- Carries one toothed roller of a fruit crusher and takes the crank. Positions run from the frame's middle, positive toward the crank.
- Bearings: 12 mm bores, from 80 to 100 mm on both sides.
- Roller stack: hexagon bores 14.2 mm across flats, from -54.5 to 54.5 mm, clamped between an M14 x 1.5 lock nut 17 mm high behind and a DIN 6799 size 12 clip in front.
- Gear: same bore, 20 mm wide, in front of the clip.
- Loose thrust sleeves, 12.2 mm bore and 3.65 mm long, stand between shaft and bearings. Total end play 0.7 mm.
- Crank hub: 10 mm hexagon bore from 153 to 171 mm, with an M5 retaining screw at 162 mm.
- Stall: 30 N m, with 158 N across the crank grip at 242.5 mm.
- Acid juice, hosing. 10,000 a year.

Starting from hexagon bar, 14 mm across flats, lets the raw surface drive discs and gear without keys. Stainless 304, cold drawn to 500 MPa yield, stands the juice.

The journals are turned to 11.8 mm for 0.2 mm running play. Shoulders at 76 mm either side meet the sleeves and leave the 0.7 mm of end play. The clip gets a groove 12 mm in diameter and 1.35 mm wide, and the rear end of the hexagon is turned down for the M14 thread. A chamfer leads the discs on.

At the crank end an 18 mm length is milled to a 9.94 mm hexagon. A recess in one flat, 5.2 mm wide and about 1 mm deep, takes the screw's tip, so the crank can't slide off. This hexagon is the weakest section: 162 MPa torsion and 138 MPa bending combine to about 310 MPa.

The part in CadQuery (millimetres):

```python
"""Drive shaft."""

import math

import cadquery as cq

M14 = 14
CHAMFER = 0.5
RUNNING_PLAY = 0.2
TUBE = 20
RAIL_Y = 90
SPAN = 2 * RAIL_Y - TUBE
GEAR_W = 20
GEAR_SPACER_L = 4
BORE = 12
HEX = 14
HEX_BORE = HEX + RUNNING_PLAY
DISCS = 6
DISC_PITCH = 16
DISC_T = 3
END_SPACER_L = DISC_PITCH / 2 - DISC_T
ROLLER_L = DISCS * DISC_PITCH + END_SPACER_L
JOURNAL = BORE - RUNNING_PLAY
SHAFT_END, DRIVE_END = RAIL_Y + TUBE / 2, 171
CLIP_T = 1.3
GROOVE_D = 12
GROOVE_W = 1.35
CLIP_AT = ROLLER_L / 2 + GEAR_SPACER_L  # the nut stands as far behind the middle, and clamps the stack against the clip
THREAD_RELIEF = 2
HEX_FROM = THREAD_RELIEF - CLIP_AT
HEX_TO = CLIP_AT + CLIP_T + GEAR_W + RUNNING_PLAY  # the thread ends as far behind the middle
HUB_L = 18
HUB_HEX, HUB_PLAY, HUB_LEAD_IN = 10, 0.06, 1  # the hexagon that carries the torque
RECESS_W = 5.2
RECESS_FLOOR = 4
ACROSS_CORNERS = 1 / math.cos(math.pi / 6)  # of a hexagon, per width across flats


def shaft(front, nose):
    """Hexagon bar with a journal at each end, a groove for the clip and a thread for the nut; z points to the crank."""
    # a chamfer leads the discs on
    lead_in = (
        cq.Workplane("XZ")
        .polyline([
            (0, HEX_FROM),
            (HEX_BORE / 2, HEX_FROM),
            (HEX_BORE / 2 + SPAN, HEX_FROM + SPAN),
            (0, HEX_FROM + SPAN),
        ])
        .close()
        .revolve(360, (0, 0), (0, 1))
    )
    groove = cq.Workplane("XY", origin=(0, 0, CLIP_AT + CLIP_T)).circle(HEX).extrude(-GROOVE_W)
    core = (
        cq.Workplane("XZ")
        .polyline([
            (0, -SHAFT_END),
            (JOURNAL / 2 - CHAMFER, -SHAFT_END),
            (JOURNAL / 2, -SHAFT_END + CHAMFER),
            (JOURNAL / 2, -HEX_TO),
            (M14 / 2 - CHAMFER, -HEX_TO),
            (M14 / 2, -HEX_TO + CHAMFER),
            (M14 / 2, -CLIP_AT),
            (GROOVE_D / 2, -CLIP_AT),
            (GROOVE_D / 2, HEX_TO),
            (JOURNAL / 2, HEX_TO),
            (JOURNAL / 2, front - nose),
            (JOURNAL / 2 - nose, front),
            (0, front),
        ])
        .close()
        .revolve(360, (0, 0), (0, 1))
    )
    return (
        cq.Workplane("XY", origin=(0, 0, HEX_FROM))
        .polygon(6, HEX * ACROSS_CORNERS)
        .extrude(HEX_TO - HEX_FROM)
        .intersect(lead_in)
        .cut(groove)
        .union(core)
    )


hub_flats = (
    cq.Workplane("XY", origin=(0, 0, DRIVE_END))
    .transformed(rotate=(0, 0, 30))
    .circle(JOURNAL)
    .polygon(6, (HUB_HEX - HUB_PLAY) * ACROSS_CORNERS)
    .extrude(-HUB_L)
)
recess = (
    cq.Workplane("XY")
    .box(JOURNAL, JOURNAL, RECESS_W)
    .translate((-RECESS_FLOOR - JOURNAL / 2, 0, DRIVE_END - HUB_L / 2))
)

result = shaft(DRIVE_END, HUB_LEAD_IN).cut(hub_flats).cut(recess)
```
